Each of the robot's two columns is cased by an upper cover and a foot cover that meet at a 0.8 mm seam. Left loose, their outer faces would shift against each other there. Tie them together from inside.

Datum: the seam, at the middle of the outer face; y rearward, z up. Both covers are 1.5 mm sheet with their inner faces flush. The upper one is upright, with 4.5 mm holes at y 0, z 14 and 44. The foot leans forward by 70 in 151, so its holes lie at (-6.5, -14) and (-20.4, -44). M4 screws come from outside, and nobody can reach in to hold a nut.

The flat part of the faces is 40 mm wide between bends, measured level. Allow 200 N in any direction along the seam. We need 80 a year, and the same part should serve left and right.

Both inner faces are flush, so a flat strip can lie across the seam. I cut it by laser from 2 mm 5052 and deburr it. It stays bare, as it is hidden and dry.

The strip follows the column's kink in its own plane: upright above the seam, leaning forward below it. It is 28 mm wide, measured level (25.4 mm square across the leaning half), which leaves 6 mm to the bends on each side, and reaches 54 mm up and down, 10 mm past the last holes.

Four M4 clinch nuts are pressed into it, two for each cover, so all screws go in from outside. The load acts at the seam, 14 mm from the nearer screw of each pair and 44 mm from the other, so the nearer one must hold 200 x 44 / 30 = 293 N. At a friction of 0.15 a clamping force of 1.5 kN would hold only 225 N, and the joint would slip. So the screws are tightened to 2 N m, which gives about 2.5 kN and holds 375 N.

The same blank fits the other column; only the side that the nuts are pressed from changes.

The part in OpenSCAD (millimetres):

```openscad
// Fishplate, as it stands in the right column. The seam at the middle of the face lies at y = 60, z = 0; x = 0 is the middle of the sheet, and +x points out.

$fn = 96;

SHEET = 2;  // chassis and brackets
EDGE_R = 2;  // free corners of blanks
CLINCH_M4 = 5.4;  // holes of self-clinching nuts and standoffs
COLUMN_D = 120;
FOOT_DROP = 151;
FOOT_LEAN = 70;
FOOT_SLOPE = FOOT_LEAN / FOOT_DROP;

// it ties cover to foot over the seam, which closes the column's section: width, half height, screws
width = 28;
reach = 54;
FISHPLATE_Z = [14, 44];

// The middle of the plate at height z: upright on the cover, leaning with the foot below the seam.
function spine(z) = [COLUMN_D / 2 + min(z, 0) * FOOT_SLOPE, z];

// Those of the column's cover, then those of its foot.
module fishplate_screws() {
    for (way = [1, -1], z = FISHPLATE_Z)
        translate(spine(way * z))
            circle(d = CLINCH_M4);
}

module outline() {
    r = 2 * EDGE_R;
    side = [width / 2, 0];

    // rounds the outer corners and the inner one at the seam
    offset(r = r) offset(r = -2 * r) offset(delta = r)
        polygon([
            spine(-reach) + side,
            spine(0) + side,
            spine(reach) + side,
            spine(reach) - side,
            spine(0) - side,
            spine(-reach) - side
        ]);
}

rotate([90, 0, 90])
    linear_extrude(height = SHEET, center = true)
        difference() {
            outline();
            fishplate_screws();
        }
```
